- A toothed pulley that turns the hollow input shaft of a robot's forearm drive.
- Datum: the shaft's shoulder, 60 mm across, heights along the axis.
- Shaft: journal 43.96 mm beyond the shoulder; six M4 threads, 10 deep, in the shoulder on a 52.5 mm circle.
- Belt: HTD, 5 mm pitch, 9 mm wide, its middle at height 13.
- Motor pulley: 30 teeth, 86.3 mm away; it guides the belt on the side away from the shoulder.
- Reduction required: 1.6 to 1.
- A fixed cover stands at height 24.
- Torque: 2 N m rated, 6 N m peak, reversing, up to 3,700 rpm.
- Dry room, 300 a year.

A reduction of 1.6 from 30 teeth gives 48 teeth, a rim of 75.3 mm. At the peak the belt pulls 6 / 0.038 = 160 N, so aluminium is strong enough and adds little inertia at 3,700 rpm. I turn it from hollow bar, because the 44 mm bore would turn nearly a third of a solid one into chips. The grooves are milled and the part is anodised against wear.

From the shoulder up there is a 6 mm hub, a 1.5 mm flange and an 11 mm toothed rim, which puts the belt's middle at 13. The single flange, 80 mm across, faces the shoulder, since the motor pulley guards the other side. The open end lets the grooves be cut and the belt slide on.

Six M4 screws pass right through and clamp the pulley to the shoulder. Their 4 mm heads end at 22.5, which leaves 1.5 mm to the cover.

The model, in FreeCAD:

```python
"""Sleeve pulley."""

import math
import FreeCAD as App
import Part
from FreeCAD import Vector

UP = Vector(0, 0, 1)
CLEAR = {3: 3.4, 4: 4.5, 5: 5.5, 6: 6.6, 8: 9, 10: 11, 12: 13.5, 16: 18}
EDGE = 0.5


def polar(r, angle):
    return r * math.cos(math.radians(angle)), r * math.sin(math.radians(angle))


def circle_of(count, pcd, start=0.0):
    return [polar(pcd / 2, start + 360 * k / count) for k in range(count)]


BELT_PITCH = 5
SLEEVE_TEETH = 48
PULLEY_FACE, PULLEY_RIM, GROOVE_R, GROOVE_DEEP, TIP_R = 11, 1.5, 1.65, 2.16, 0.5  # HTD 5M groove


def pulley_d(teeth):
    """HTD 5M: the tips lie 0.57 under the pitch line."""
    return teeth * BELT_PITCH / math.pi - 1.14


def pulley_blank(teeth, hub, long, bore_d):
    """Hub, flange and toothed rim."""
    bore, hub_r, rim = bore_d / 2, hub / 2, pulley_d(teeth) / 2
    flange = (round(pulley_d(teeth)) + 5) / 2
    shoulder = long + PULLEY_RIM
    top = shoulder + PULLEY_FACE
    points = [
        (bore + EDGE, 0),
        (hub_r - EDGE, 0),
        (hub_r, EDGE),
        (hub_r, long),
        (flange - EDGE, long),
        (flange, long + EDGE),
        (flange, shoulder - EDGE),
        (flange - EDGE, shoulder),
        (rim, shoulder),
        (rim, top - EDGE),
        (rim - EDGE, top),
        (bore + EDGE, top),
        (bore, top - EDGE),
        (bore, EDGE),
    ]
    profile = Part.makePolygon([Vector(r, 0, z) for r, z in points + points[:1]])
    return Part.Face(profile).revolve(Vector(0, 0, 0), UP, 360)


SLEEVE_PULLEY = pulley_blank(SLEEVE_TEETH, 60, 6, 44)  # the two pulleys' flanges guide the belt from opposite sides
SLEEVE_PULLEY_HOLES = circle_of(6, 52.5)


def groove_centres(teeth):
    """Of an HTD 5M groove on +x: the centre of its root, and of the tip's radius on its +y side, which runs out just over the rim."""
    root, tip, apart = pulley_d(teeth) / 2 - GROOVE_DEEP + GROOVE_R, pulley_d(teeth) / 2 - TIP_R + 0.03, GROOVE_R + TIP_R
    angle = math.degrees(math.acos((root**2 + tip**2 - apart**2) / (2 * root * tip)))
    return Vector(root, 0, 0), Vector(*polar(tip, angle), 0)


def groove(teeth):
    root, tip = groove_centres(teeth)
    out, inward = Vector(tip).normalize(), (root - tip).normalize()
    upper = [tip + out * 2, tip + out * TIP_R, tip + (out + inward).normalize() * TIP_R, tip + inward * TIP_R]
    lower = [Vector(p.x, -p.y, 0) for p in upper]
    edges = [
        Part.LineSegment(upper[0], upper[1]).toShape(),
        Part.Arc(upper[1], upper[2], upper[3]).toShape(),
        Part.Arc(upper[3], root - Vector(GROOVE_R, 0, 0), lower[3]).toShape(),
        Part.Arc(lower[3], lower[2], lower[1]).toShape(),
        Part.LineSegment(lower[1], lower[0]).toShape(),
        Part.LineSegment(lower[0], upper[0]).toShape(),
    ]
    return Part.Face(Part.Wire(edges))


def pulley(blank, teeth, holes, hole_d):
    length = blank.BoundBox.ZMax
    cutter = groove(teeth)
    cutter.translate(Vector(0, 0, 6 + PULLEY_RIM))
    cutter = cutter.extrude(UP * (PULLEY_FACE + 1))
    grooves = [cutter.rotated(Vector(0, 0, 0), UP, 360 * k / teeth) for k in range(teeth)]
    drills = [Part.makeCylinder(hole_d / 2, length + 2, Vector(x, y, -1)) for x, y in holes]
    return blank.cut(grooves).cut(drills).removeSplitter()


result = pulley(SLEEVE_PULLEY, SLEEVE_TEETH, SLEEVE_PULLEY_HOLES, CLEAR[4])
Part.show(result)
```
